One link per cart, ten a year, makes both front wheels steer together and takes its push from a servo. It turns on two brass bushes, 2.96 mm across and 3.2 mm long, that stand 93 mm apart on steering arms 13.5 mm long. Midway between them, and 0.3 mm ahead of their line, a third such bush stands on the servo's horn at a radius of 13.2 mm. That hole is drilled by hand, so its radius may be out by almost 0.5 mm. The horn swings 29° each way and at stall pushes with up to 13 N along the link. The screw heads and nuts on the bushes leave the link 3.2 mm of height.

Three round holes would bind, because the horn and the arms swing on different radii. The end holes are therefore round, 3.0 mm, and the middle one is a slot 5 mm long that lies across the bar. The bush can move 1.02 mm each way from the slot's middle. With the horn's hole at 13.2 mm it sits up to 0.34 mm ahead. A hole drilled short puts it further ahead, most of all at full swing: 0.48 mm short makes 0.88 mm. A slot 4.6 mm long would allow 0.06 mm less than that, and the steering would bind with any hole more than 0.42 mm short. One of 4.8 mm would have 0.04 mm to spare, but the servo can sit 0.1 mm off on its screws; 5 mm leaves 0.14 mm. The slot is 3.05 mm wide, so little of the push is lost.

Milled acetal turns on brass without grease, and all three openings are cut in one set-up. The bar is 3 mm thick, which leaves 0.1 mm above and below.

It is 6.4 mm wide. At the slot that would leave walls of 0.7 mm, so a 7.6 mm round boss brings them to 1.3 mm. Over half its length the bar buckles near 180 N, far above the servo's push.

The part in CadQuery (millimetres):

```python
"""Tie bar."""

import cadquery as cq

SIDES = (1, -1)  # left, right
CORNER_R = 2
KINGPIN_Y = 46.5
PLATE_T = 3
LINK_W = 6.4
PIVOT_D = 3
TIE_SLOT = (5, PIVOT_D + 0.05)  # the horn's bush floats along it, so the horn only pushes the bar sideways
TIE_BOSS_D = 7.6


def pairs(*points):
    """Each point and its twin on the other side."""
    return [(x, side * y) for x, y in points for side in SIDES]


TIE_HOLES = pairs((0, KINGPIN_Y))


def tie_bar_blank():
    link = cq.Workplane("XY").slot2D(2 * KINGPIN_Y + LINK_W, LINK_W, 90).extrude(PLATE_T)
    boss = cq.Workplane("XY").circle(TIE_BOSS_D / 2).extrude(PLATE_T)
    return (
        link.union(boss)
        .edges("|Z")
        .filter(lambda e: LINK_W / 4 < abs(e.Center().y) < LINK_W / 2)
        .fillet(CORNER_R)
    )


bar = (
    tie_bar_blank()
    .faces(">Z")
    .workplane(origin=(0, 0, PLATE_T))
    .pushPoints(TIE_HOLES)
    .hole(PIVOT_D)
    .faces(">Z")
    .workplane(origin=(0, 0, PLATE_T))
    .slot2D(*TIE_SLOT)
    .cutThruAll()
)

result = bar
```
